The belly closes the underside of a tracked loader's body between two side plates 518 mm apart; ahead of a wall whose front face is at 680 it is also the floor of the oil tank, and must not leak. Measured in mm forward from the drive axle and up from the ground, it runs from a platform's underside at (-400, 330) to the tank's top plate at (1156, 444), passes under 80 mm square tubes centred at (260, 220) and (750, 220), and leaves 160 clear below everything, screw heads included. A 100 kg engine and pump, their mass centre about 30 ahead of the axle, stand on four M10 mounts 50 across with seats 174 high, at -190 and 80 and 165 to each side, and may be shaken at 5 g; a 36 mm drain boss goes in at 900, a 12 mm spill hose leaves at 480, stones scrape the outside, and 60 are needed a year.

The floor must be tight, take scrapes and carry the engine. One S235 sheet, laser cut and folded five times, has no seam across the tank.

The mount seats fix the upper face at 174 and the M10 heads need 6.4 below the sheet. With 6 mm plate the underside is at 168 and the heads end 161.6 above the ground, just inside the limit. The tubes clear the sheet by 6.

The pump hangs ahead of the front mounts, so that these carry (190 + 30) / 270 = 0.81 of the weight. At 5 g each of them puts 100 × 9.81 × 5 × 0.81 / 2 = 2.0 kN into the floor through an 11 mm hole, 94 from the side plate. Spreading at 45° to the side, that bends a strip 50 + 2 × 94 - 11 = 227 wide: 2000 × 94 / (227 × 6² / 6) = 138 N/mm², where S235 yields at 235. Both ends slope up, so that the body rides over a bump instead of catching it. The bends have an 8 mm inside radius, which 6 mm mild steel takes without cracking.

A 36.4 mm hole takes the drain boss. Of two 30 mm holes, the one at 480 passes the spill hose, and the one at -60 lets water out from under the engine.

The part in build123d (millimetres):

```python
"""Belly."""

from itertools import product as grid
from math import atan2, cos, degrees, dist, pi, radians, sin, tan
from build123d import *

SLIP = 0.4  # play of a tube or spigot in a cut hole
CLEAR = {4: 4.5, 6: 6.6, 8: 9, 10: 11, 12: 13.5, 16: 17.5}  # ISO 273, medium
EDGE_BREAK = 0.3  # on the cut edges that a hand meets, which are brushed
LARGEST_SCREW_HOLE = 14  # up to this, a hole lies under a head, and its edge stays square
SIDE_T, BODY_Z, SHELL_T = 6, 265, 6
INNER_Z = BODY_Z - SIDE_T
REAR_X = -400
BELLY_Y = 168
PLATFORM_Y = 330
BELLY = [(1162, 446), (1162, 400), (1122, 249), (1056, BELLY_Y), (-249, BELLY_Y), (REAR_X, 215), (REAR_X, PLATFORM_Y)]
MOUNTS = list(grid((-190, 80), (165, -165)))
MOUNT_Y = BELLY_Y + SHELL_T
OIL_DRAIN = (900, 0)
TANK_BOSS_D = 36


def heading(a, b):
    return degrees(atan2(b[1] - a[1], b[0] - a[0]))


def step(point, length, angle):
    return point[0] + length * cos(radians(angle)), point[1] + length * sin(radians(angle))


def swing(a, b, c):
    """How far the way a, b, c turns left at b."""
    return (heading(b, c) - heading(a, b) + 180) % 360 - 180


def outline(*corners):
    """A face through corners (x, y) or (x, y, radius)."""
    runs = []
    for a, b, c in zip(corners[-1:] + corners, corners, corners[1:] + corners[:1]):
        radius, turn = b[2] if len(b) > 2 else 0, swing(a, b, c)
        back = radius * tan(radians(abs(turn)) / 2)
        middle = step(b, radius / cos(radians(turn) / 2) - radius, heading(a, b) + turn / 2 + (90 if turn > 0 else -90))
        runs.append((step(b, -back, heading(a, b)), middle, step(b, back, heading(b, c))))
    edges = []
    for (start, middle, end), after in zip(runs, runs[1:] + runs[:1]):
        edges += [Edge.make_three_point_arc(start, middle, end)] if dist(start, end) > 1e-6 else []
        edges += [Edge.make_line(end, after[0])] if dist(end, after[0]) > 1e-6 else []
    face = Face(Wire(edges))
    return face if face.normal_at().Z > 0 else -face


def fold(path, t, radius):
    """The section of a folded sheet: path is its outer face, and the metal lies to the right of it."""
    outer, inner = [path[0]], [step(path[0], t, heading(*path[:2]) - 90)]
    for a, b, c in zip(path, path[1:], path[2:]):
        turn = swing(a, b, c)
        outer.append((*b, radius + t * (turn < 0)))
        inner.append((*step(b, t / cos(radians(turn / 2)), heading(a, b) + turn / 2 - 90), radius + t * (turn > 0)))
    return outline(*outer, path[-1], step(path[-1], t, heading(*path[-2:]) - 90), *inner[::-1])


def pierce(plane, points, d, depth):
    """Holes into the part from that plane."""
    with BuildSketch(plane) as sketch:
        with Locations(*points):
            Circle(d / 2)
    extrude([plane * f for f in sketch.sketch_local.faces()], amount=depth, dir=-plane.z_dir, mode=Mode.SUBTRACT)


def brush(sheet, t, size):
    """Breaks the cut edges of a sheet or tube with a wall t thick, but for its screw holes, as a brush does before it is painted. With size 0 it stays as cut."""
    normals = {}
    for face in sheet.faces() if size else ():
        for edge in face.edges():
            normals.setdefault(edge, []).append(face.normal_at(edge @ 0.5))
    square = [edge for edge, (first, *others) in normals.items() if others and abs(first.dot(others[0])) < 0.01]
    rims = [edge for edge in square if abs(edge.length - t) > 1e-4 and not (edge.is_closed and edge.length < pi * LARGEST_SCREW_HOLE)]
    if rims:
        chamfer(rims, size)


def from_above(y):
    """A level plane, seen from above: x forward, y to the left."""
    return Plane((0, y, 0), x_dir=(1, 0, 0), z_dir=(0, 1, 0))


edge = EDGE_BREAK

with BuildPart() as belly:
    extrude(fold(BELLY, SHELL_T, 8), amount=INNER_Z, both=True)
    pierce(from_above(MOUNT_Y), MOUNTS, CLEAR[10], SHELL_T)
    pierce(from_above(MOUNT_Y), [(-60, 0), (480, 0)], 30, SHELL_T)  # drains
    pierce(from_above(MOUNT_Y), [OIL_DRAIN], TANK_BOSS_D + SLIP, SHELL_T)
    brush(belly, SHELL_T, edge)

result = belly.part
```
